- One of two pins on which the front caster frame of a 1000 kg carrier rocks against the main frame.
- Fork on the main frame: 50 mm wide overall, with a 34 mm slot in the middle and both eyes reamed to 25 mm.
- Arm in the slot: 25 mm wide, with a dry bush of 25 mm bore.
- A 4 mm keeper plate is screwed to the fork's outer face. Its 19.5 mm wide slot must hold the pin endways.
- Motion: up to 3.6 degrees each way, as the floor demands.
- Load: about 1 kN a pin at rest with full payload; allow 3 kN for braking and knocks.
- The pin is pushed in by hand from the fork's inner side, and must come out again for service.
- Dry, dusty halls; no greasing. 1200 a year.

The bores fix the diameter, so strength is not the question. Taken as a beam between the fork's cheeks, 3 kN x 42/4 gives 31.5 Nm, or 21 MPa in a 25 mm pin. Wear decides: the pin rocks through small angles in a dry bush, which wants a hard, smooth surface. I turn it from 42CrMo4, harden it and grind it to 24.96 mm, so that it slides in by hand with little play.

It has no head. It starts flush with the fork's inner face, and just beyond the outer face, from 50 to 54.4 mm, a groove 3 mm deep takes the keeper. The groove's 19 mm core fits the 19.5 mm slot, and its width leaves the 4 mm plate 0.4 mm of play. A 3.6 mm collar remains outside it, for a total length of 58 mm. Both ends have a 1 mm chamfer to find the bush.

The part in CadQuery (millimetres):

```python
"""Hinge pin."""

import cadquery as cq

HINGE_PIN = 25
FORK_W = 50
KEEPER_GROOVE = 4.4

r, groove, end = HINGE_PIN / 2 - 0.02, FORK_W + KEEPER_GROOVE, FORK_W + 8

result = (
    cq.Workplane("XZ")
    .polyline(
        [
            (0, 0),
            (r - 1, 0),
            (r, 1),
            (r, FORK_W),
            (r - 3, FORK_W),
            (r - 3, groove),
            (r, groove),
            (r, end - 1),
            (r - 1, end),
            (0, end),
        ]
    )
    .close()
    .revolve(360, (0, 0, 0), (0, 1, 0))
)
```
